The shoulder of our robot arm has one large opening on a 45° slope, with two motors standing out of it. Close it against coolant spray, IP65. People work beside the arm and may be touched by it.

Datum: the middle of the sloping face, x ahead, y up the slope. The face is 273 × 252 mm: two half ellipses, with half axes of 89 and 126 mm and centres at x = ±47.5. It has M4 threads, 7 mm deep, at (±126.5, 0), (±92.8, ±94.9) and (0, ±115.9).

One motor's end is Ø52, and its edge stands 69 mm above the face near (45, 34). The other reaches 45 mm near (−37, 30). A foam gasket, 1.5 mm thick, works best at 1 mm. Fitters take the cover off for belt work. 300 a year.

Two motors of different height under one cover mean a hood on a flat rim. Injection moulding gives that shape in one piece, with its screw seats and in its final colour. The plastic is PBT-ASA with 20% glass, which bears the coolant. PC-ABS, common for such covers, doesn't: water-mixed coolants are alkaline and often hold amines, which crack it where it is under load, as at the screw seats. The model below has the cover's finished size, and the mould is cut larger by the shrinkage of this plastic. Glass makes that differ along and across the flow, and an error of 0.2% would use up the 0.25 mm of play round the outermost screws, 132.7 mm from the middle.

The rim is 4 mm thick, to press evenly on the gasket, and the hood's wall is 3.2 mm. The hood rises about 90 mm above the face, which clears the taller motor. Its outer corners have a 36 mm radius, so a person who is touched meets no edge. A 12 mm blend leads into the rim, and the flanks lean inward so that the part leaves its mould.

Eight M4 screws sit in counterbores, which are shallow in the flat rim. At the top, in the middle and in front, the hood runs out into the rim, so the two screws there are sunk deeper. Round each screw a Ø8 stop reaches through the gasket to the casting. It sets the gap at 1 mm and takes the screw's force, if the screw is tightened to no more than 0.5 N·m: that gives about 600 N, or 18 MPa on the stop's 34 mm². The 2 N·m usual for M4 would give 73 MPa, under which a stop of this plastic would creep and the screw lose its grip.

The part in CadQuery (millimetres):

```python
"""Shoulder cover, drawn in the shoulder's frame: x ahead, z up. The middle of the sloping face, here called the mitre, is at (42.5, 0, 317); the face looks toward -y and +z.
Moulded in PBT-ASA with 20% glass, which bears coolant. Drawn at its finished size: the mould is cut larger by the shrinkage."""

import math
import cadquery as cq

J2_OUT = 90
J2_UP = 317
GASKET = 1
STOP = {3: 6, 4: 8, 5: 10}  # across the stop round each cover screw, which sets the gasket's squeeze
DRAFT = 1.2
BARREL_R = 89
SHOULDER_REAR = -5
SHOULDER_LID_T, SHOULDER_SCREW_IN = 4, 10
BULGE_LOW, BULGE_HIGH, BULGE_END, BULGE_TOP, BULGE_R = (-60, 152), (-42, 148), -64, 403, 36
BULGE_FLANK, BULGE_LEAN, BULGE_FLANK_DRAFT = 134, 24, 10  # its front flank, on the mitre
BULGE_BLEND = 12  # into the flat rim
COVER_WALL = 3.2
COVER_BOSS_WALL = 2
COVER_SCREW_SEAT = 4.5
CLEAR = {3: 3.4, 4: 4.5, 5: 5.5, 6: 6.6, 12: 13.5}
COUNTERBORE = {3: 6.5, 4: 9, 5: 11, 6: 11}


def polar(r, angle):
    return r * math.cos(math.radians(angle)), r * math.sin(math.radians(angle))


SHOULDER_FACE = cq.Plane(origin=(0, 0, J2_UP), xDir=(1, 0, 0), normal=(0, -1, 1))
SLOPE = math.tan(math.radians(DRAFT))


def moulding(outside, room, points, d):
    """A cover of even wall, with a boss round each sunk screw."""
    hole, head, seat, top = CLEAR[d] / 2, COUNTERBORE[d] / 2, COVER_SCREW_SEAT, 40
    pin = (
        cq.Workplane("XZ")
        .polyline([(0, -1), (hole, -1), (hole, GASKET), (hole + seat * SLOPE, seat), (head, seat), (head + (top - seat) * SLOPE, top), (0, top)])
        .close()
        .revolve(360, (0, 0, 0), (0, 1, 0))
        .val()
    )
    boss = cq.Solid.makeCone(head + COVER_BOSS_WALL, head + COVER_BOSS_WALL + top * SLOPE, top + 2, cq.Vector(0, 0, -2))

    bosses = cq.Workplane(SHOULDER_FACE).pushPoints(points).eachpoint(lambda place: boss.moved(place), True)
    pins = cq.Workplane(SHOULDER_FACE).pushPoints(points).eachpoint(lambda place: pin.moved(place), True)
    # One stands under the cover round each screw, and reaches through the gasket to the link.
    stops = cq.Workplane(SHOULDER_FACE).pushPoints(points).circle(STOP[d] / 2).extrude(GASKET + 0.5)

    return outside.cut(room.cut(bosses)).union(stops).cut(pins)


def mitre_outline(up, inset):
    """The outline of the mitre, drawn at a height above it."""
    a, b = BARREL_R - inset, BARREL_R * math.sqrt(2) - inset
    return (
        cq.Workplane(SHOULDER_FACE)
        .workplane(offset=up)
        .moveTo(SHOULDER_REAR, -b)
        .lineTo(J2_OUT, -b)
        .ellipseArc(a, b, -90, 90)
        .lineTo(SHOULDER_REAR, b)
        .ellipseArc(a, b, 90, 270)
        .close()
    )


SHOULDER_SCREW = 4
SHOULDER_HOLES = [(x + s * (BARREL_R - SHOULDER_SCREW_IN) * c, (BARREL_R * math.sqrt(2) - SHOULDER_SCREW_IN) * n)
                  for x, s, angles in ((SHOULDER_REAR, -1, (-55, 0, 55)), (J2_OUT, 1, (-55, 0, 55)), ((SHOULDER_REAR + J2_OUT) / 2, 1, (-90, 90)))
                  for c, n in (polar(1, a) for a in angles)]


def bulge(wall=0):
    """The hood over the two motors."""
    low, top = J2_UP - 130, BULGE_TOP - wall
    flank = cq.Plane(
        cq.Location(SHOULDER_FACE)
        * cq.Location((BULGE_FLANK, 0, 0))
        * cq.Location((0, 0, 0), (0, 0, 1), -BULGE_LEAN)
        * cq.Location((0, 0, 0), (0, 1, 0), 90 - BULGE_FLANK_DRAFT)
    )
    root = GASKET + (0 if wall else SHOULDER_LID_T)
    rim = mitre_outline(root, -20)
    rim_wire = rim.val()

    hood = (
        cq.Workplane("XZ")
        .workplane(offset=-BULGE_END - wall)
        .polyline([(BULGE_LOW[0] + wall, low), (BULGE_LOW[1] - wall, low), (BULGE_HIGH[1] - wall, top), (BULGE_HIGH[0] + wall, top)])
        .close()
        .extrude(-200)
        .cut(cq.Workplane(flank).workplane(offset=-wall).rect(800, 800).extrude(400))
        .edges()
        .fillet(BULGE_R - wall)
        .cut(cq.Workplane(SHOULDER_FACE).workplane(offset=root).rect(800, 800).extrude(-400))
        .union(rim.extrude(-2))
    )
    return (
        hood.edges()
        .filter(lambda e: abs(SHOULDER_FACE.toLocalCoords(e.Center()).z - root) < 0.01 and e.distance(rim_wire) > 1)
        .fillet(BULGE_BLEND + wall)
    )


def over_mitre(inset):
    """The drafted outline that the hood stays within."""
    return cq.Solid.makeLoft([mitre_outline(GASKET + h, inset + h * SLOPE).val() for h in (-GASKET, 120)], True)


def make_shoulder_cover():
    """At the top, in the middle and in front, the hood runs out into the rim, and the two screws there are sunk in it."""
    outside = (
        bulge()
        .union(mitre_outline(GASKET, -20).extrude(SHOULDER_LID_T - 2))
        .intersect(over_mitre(0.5))
    )
    foot = outside.faces("<(0,-1,1)").val()
    outside = (
        outside.faces()
        .filter(lambda f: f.distance(foot) < 0.01)
        .edges()
        .filter(lambda e: e.distance(foot) > 1)
        .fillet(SHOULDER_LID_T - 1)
    )
    room = bulge(COVER_WALL).intersect(over_mitre(0.5 + SHOULDER_LID_T))
    return moulding(outside, room, SHOULDER_HOLES, SHOULDER_SCREW)


result = make_shoulder_cover()
```
